- Job: stiffen the top of a grill's steel drum, where an open lid levers between its stop and its two hinges.
- Datum: x from the drum's middle, y backward from the vertical plane through its axis.
- Drum: inside radius 226 mm, wall 1.5 mm, ends at x = ±403. The lid opening runs to x = ±370, and its rear edge is at y = -6; nothing may stand more than 2 mm forward of that edge, since a stiffener under the shut lid begins 3 mm forward of it.
- Hinge lugs are welded on the outside at x = ±225, from y = 10 to 58.
- The stop hooks through the wall at x = 0. Its hook lies inside from y = -3 to 14 and reaches 3.3 mm below the wall.
- The stop's screw nut, 9 mm in diameter, hangs inside at y = 74.
- Load: about 600 N on the stop, answered by 270 N at each hinge.
- Up to 300 °C, smoke and fat.
- 20,000 a year.

The load bends the wall over the 225 mm from stop to hinge: 270 x 225 = 61 N·m. A flat 1.5 mm strip can't take that, so the wall needs depth behind it.

I use an open channel, welded to the drum by the edges of its legs. With the wall it forms a closed box of about 12,000 mm⁴, and the stress falls to about 50 MPa. That leaves DC01 sheet of 1.2 mm ample.

- **Width, 68 mm:** the legs meet the wall just behind the opening's edge and beyond the lugs' tails, and still clear the stop's nut.
- **Depth, 16 mm:** the stop's hook lies inside the channel without touching its web.
- **Length, 790 mm:** it runs past both hinges and the ends of the lid opening, and stops short of the drum's ends.

It is blanked and folded with two equal bends. It is welded in bare and painted with the drum, since paint under the seams would spoil them.

The model, in CadQuery:

```python
"""Hinge stiffener.

Drawn upright about its own middle. In the drum its origin lies at y = 28.4,
221.6 above the drum's axis, and its z axis leans back by 7.3 degrees.
"""

import cadquery as cq

G18 = 1.21
HINGE_RIB = (G18, 68, 16, 790)


def channel(t, width, depth, length):
    """A stiffener along x, welded by the edges of its legs, which lie at z = 0."""
    # bent at an inside radius of one thickness
    inside = (
        cq.Workplane("XY", origin=(0, 0, t - depth))
        .box(length, width - 2 * t, depth - t, centered=(True, True, False))
        .edges("|X and <Z")
        .fillet(t)
    )
    return (
        cq.Workplane("XY", origin=(0, 0, -depth))
        .box(length, width, depth, centered=(True, True, False))
        .edges("|X and <Z")
        .fillet(2 * t)
        .cut(inside)
    )


result = channel(*HINGE_RIB)
```
